The full motor current of a 20 A breaker passes through this coil, which pulls a plunger on short circuit. Datum: the plunger's axis and the inner face of the magnet frame's lower arm.

- The plunger must move somewhere between 200 and 320 A. It is estimated to need 1,170 ampere-turns, still to be tested.
- Between the frame's arms there is 11.7 mm. A plastic sleeve of up to 6.16 mm diameter stands inside the coil, and the nearest wall outside it is 4.98 mm from the axis.
- Both connections lie behind the frame's back, which is 5.6 mm wide.
- First connection: the upright edge of a copper riser, 1.2 mm thick, 3.1 mm left of the axis and 9.9 mm behind it, up to height 11.2 mm.
- Second connection: a heater's flat side, 3.1 mm right of the axis, from 12 mm behind it, at heights 9.0 to 15.4 mm.
- Turns must not short to each other or to the frame.
- 900,000 a year.

The trip current sets the turns. The flux returns through the frame's back, and in 4.5 turns the wire passes between the plunger and that back only four times. So the coil acts at 1,170 / 4 = 293 A. That is in the range, but only 27 A below its top, which the test must watch. With 3.5 turns, and three passes, it would be 390 A, which is too high. With 5.5 turns of this wire the coil would fill all 11.7 mm even with the turns touching.

The half turn also puts the two ends on opposite sides, where the riser and the heater are. Both leads run straight back past the frame.

I use copper wire of 1.7 mm with grade 2 enamel, which makes it 1.8 mm thick, wound on a mandrel, with stripped ends for welding. At a pitch of 2.1 mm the coil is 4.5 x 2.1 + 1.8 = 11.25 mm high. The inside diameter is 6.2 mm, just over the sleeve.

The wire carries 20 / 2.27 = 8.8 A/mm². Its 146 mm have about 1.1 milliohms, so it gives off 0.4 W.

The lower lead turns up along the riser's edge with a 2.7 mm bend radius, which gives a long weld. The upper one overlaps the heater by 3 mm.

The model, in CadQuery:

```python
"""Trip coil. Z runs up the plunger's axis from the middle of the lower lead, 1.1 mm above the lower arm's inner face; -Y is behind."""

from math import cos, radians, sin
import cadquery as cq

LOAD_RISER = 12.4
COIL_Y = -2.5
COIL_WIRE = 1.8
COIL_R = 4
COIL_TURNS = 4.5
COIL_PITCH = 2.1
BIMETAL_Y = -18.5


def polar(r, angle, z=0):
    return cq.Vector(r * cos(radians(angle)), r * sin(radians(angle)), z)


def winding(r, start, sweep_angle, pitch):
    """A helix about Z that begins and ends level."""
    count, hand = round(abs(sweep_angle) / 30), 90 if sweep_angle > 0 else -90
    points = [
        polar(r, start + sweep_angle * k / count, pitch * abs(sweep_angle) / 360 * k / count)
        for k in range(count + 1)
    ]
    tangents = [polar(1, start + hand), polar(1, start + sweep_angle + hand)]
    return cq.Edge.makeSpline(points, tangents=tangents, scale=False)


def coil_path():
    """The lower lead turns up the riser's edge, the upper one lies on the heater's flat side."""
    turns = winding(COIL_R, 180, -360 * COIL_TURNS, COIL_PITCH)
    first, last = turns.startPoint(), turns.endPoint()
    corner = first + cq.Vector(0, -LOAD_RISER - COIL_Y, 0)
    bend = 1.5 * COIL_WIRE
    bend_top = corner + cq.Vector(0, 0, bend)
    bend_end = corner + cq.Vector(0, bend, 0)
    return cq.Wire.assembleEdges([
        cq.Edge.makeLine(corner + cq.Vector(0, 0, 9), bend_top),
        cq.Edge.makeTangentArc(bend_top, cq.Vector(0, 0, -1), bend_end),
        cq.Edge.makeLine(bend_end, first),
        turns,
        cq.Edge.makeLine(last, last + cq.Vector(0, BIMETAL_Y + 1 - COIL_Y, 0)),
    ])


path = coil_path()
d = COIL_WIRE

result = (
    cq.Workplane(cq.Plane((-COIL_R, -LOAD_RISER - COIL_Y, 9), (1, 0, 0), (0, 0, -1)))
    .circle(d / 2)
    .sweep(path, transition="transformed")
)
```
